Twenty a year, please, of a part that ties an upright guide sleeve to the corner of a welded hood frame. One lies on top of the corner and one beneath, at both rear corners.

Use the sleeve's axis as datum, with x outward and y to the rear. The sleeve is 45 mm in diameter, of aluminium. The frame is aluminium tube, 50 mm wide and 40 mm deep. The side rail covers x = −50 to 0 and ends at y = −33. The rear rail covers y = −83 to −33 and runs inward from the corner.

The sleeve tries to tilt fore and aft with 26 Nm, and bumps treble it. The two parts at a corner resist that as a pair, so each is pushed in its own plane with up to 1.7 kN. Exposed to rain and washing.

The load lies in the plate's plane, so a flat piece is stiff enough and needs no fold. I cut it by laser from 5 mm 5052-H32, which welds to both tube and sleeve.

Around the sleeve it is a 70 mm disc with a 45.4 mm hole. The 0.2 mm of clearance all round lets the sleeve be lined up before welding. The ring is 12.3 mm wide, so 1.7 kN over its two sides, 2 x 12.3 x 5 mm, is 14 MPa.

From the disc an L-shaped body reaches along both rails, 105 mm forward and 100 mm inward. That spreads the weld over both and stiffens the corner as well. Its edges stay 8 mm inside the side rail's edges and 5 mm inside the rear rail's front edge, which leaves a ledge for the fillet weld.

It is symmetrical through its thickness, so turned over it serves the other side. Tumbling dulls the edges before the frame is coated.

The part in CadQuery (millimetres):

```python
"""Gusset."""

import cadquery as cq

PLATE = 5
GUSSET_R = 35
GUSSET_HOLE = 45.4
GUSSET_OUTLINE = [(-8, 0), (-8, -105), (-42, -105), (-42, -78), (-100, -78), (-100, -43), (-25, 24)]  # from the sleeve's axis
PLATE_CORNER = 5


gusset = (
    cq.Workplane("XY", origin=(0, 0, -PLATE / 2))
    .polyline(GUSSET_OUTLINE)
    .close()
    .extrude(PLATE)
    .edges("|Z")
    .fillet(PLATE_CORNER)
    .union(cq.Workplane("XY").cylinder(PLATE, GUSSET_R))
    .faces(">Z")
    .workplane(origin=(0, 0, 0))
    .hole(GUSSET_HOLE)
)

result = gusset
```
